In a toy kit, a child has to join two wires without solder. Both bare ends go into a brass eyelet, and this cap traps them there. Depths are from the eyelet's outer face.
- Eyelet bore: 3.4 mm. The hole behind it ends at depth 4.8.
- A plastic collar round the eyelet stands 0.7 mm proud, 5 mm inside and 8 mm outside.
- Wires: 1.1 mm over the insulation; bare ends twisted and tinned, 0.4 mm across.
- Neighbours leave a circle of 9 mm for the cap.
- The joint carries 0.3 A and is shaken at 4,400 rpm.
- Small fingers push it in and pull it out, many times.
- Two per toy, 200,000 a year.

The joint needs steady pressure on two thin wires, from a piece that a child can still pull out. Soft LDPE gives the spring, and a hollow pin gives it more.

The pin is 3.0 mm across at the eyelet's mouth, so the room round it is 0.2 mm, half the thickness of a bare end. The 0.8 mm wall yields and keeps pressing each wire against the brass. Three pointed ribs, 0.3 mm tight in the bore, hold the cap itself, and the wires lie between them. I estimate 12 N in and out; that needs a trial with children.

The pin is 6.5 mm long, so when it touches the bottom the head stands 1.0 mm off the collar. The 1.1 mm insulation is pinched there, which takes a light tug only. The pinch can't exceed the 12 N that holds the cap, or 6 N a wire; with friction of about 0.3 on both faces, that resists 2 x 0.3 x 6 = 3.6 N at most. A harder tug reaches the bare ends and can draw them out. The head is 8 mm across and 1.6 mm thick, with its outer edge rounded.

The part in build123d (millimetres):

```python
"""Terminal cap. Its pin stands on z = 0, the bottom of the hole; the eyelet's outer face is at z = 4.8, and the head lies above it. The bare ends lie between the ribs, where the hollow pin springs them against the eyelet; the head holds the insulation."""

import math
from build123d import *

DRAFT = 1  # degrees, on moulded walls
EDGE = 0.4  # rounded edges and lead-ins
CRUSH_ANGLE = 70  # the point of a crush rib
SOCKET_END = -5
SOCKET_FLOOR = -0.5
EYELET_BORE = 3.4
EYELET_T = 0.3
COLLAR_H = 0.7
LEAD_D, LEAD_PINCH = 1.1, 0.1  # 28 AWG; its ends are twisted and tinned, 0.4 across
TERMINAL_CAP_D, TERMINAL_CAP_H = 8, 1.6
TERMINAL_ROOM, TERMINAL_WALL = 0.2, 0.8  # round the hollow pin, half as wide as the bare ends: about 12 N in and out with both
TERMINAL_RIBS, TERMINAL_PRESS, TERMINAL_LEAD = 3, 0.3, 1.5  # on the diameter, at the eyelet's mouth
COLLAR_TOP = SOCKET_END - EYELET_T - COLLAR_H
TERMINAL_PIN_L = SOCKET_FLOOR - COLLAR_TOP + LEAD_D - LEAD_PINCH


def lean(length, angle=DRAFT):
    """How far a drafted wall leans over that length."""
    return abs(length) * math.tan(math.radians(angle))


def point_outline(apex, back):
    """A crush rib's section: it points toward -x, from its base at x = back to its tip at x = apex. Here that is away from the pin's axis."""
    half = lean(back - apex, CRUSH_ANGLE / 2)
    with BuildSketch(mode=Mode.PRIVATE) as outline:
        Polygon((apex, 0), (back, -half), (back, half), align=None)
    return outline.sketch


mouth = SOCKET_FLOOR - SOCKET_END + EYELET_T

def tapered(radius):
    """The flank of the pin or its ribs, from that radius at the eyelet's mouth."""
    return [(radius - lean(mouth - TERMINAL_LEAD), TERMINAL_LEAD), (radius + lean(TERMINAL_PIN_L - mouth), TERMINAL_PIN_L)]

pin, crest, top = EYELET_BORE / 2 - TERMINAL_ROOM, (EYELET_BORE + TERMINAL_PRESS) / 2, TERMINAL_PIN_L + TERMINAL_CAP_H
hollow = pin - TERMINAL_WALL
with BuildPart(mode=Mode.PRIVATE) as rib:
    for radius, z in ((pin - EDGE / 2, 0.3), *tapered(crest)):
        with BuildSketch(Plane.XY.offset(z).rotated((0, 0, 180))):
            add(point_outline(-radius, -hollow - 0.3))
    loft(ruled=True)
with BuildPart() as cap:
    with BuildSketch(Plane.XZ) as section:
        Polygon((hollow - 0.05, 0), (pin - 0.3, 0), *tapered(pin), (TERMINAL_CAP_D / 2, TERMINAL_PIN_L), (TERMINAL_CAP_D / 2, top), (hollow + 0.05, top), align=None)
        fillet(section.vertices().group_by(Axis.Y)[-1].sort_by(Axis.X)[-1], EDGE)
    revolve(axis=Axis.Z)
    with PolarLocations(0, TERMINAL_RIBS):
        add(rib.part)

result = cap.part
```
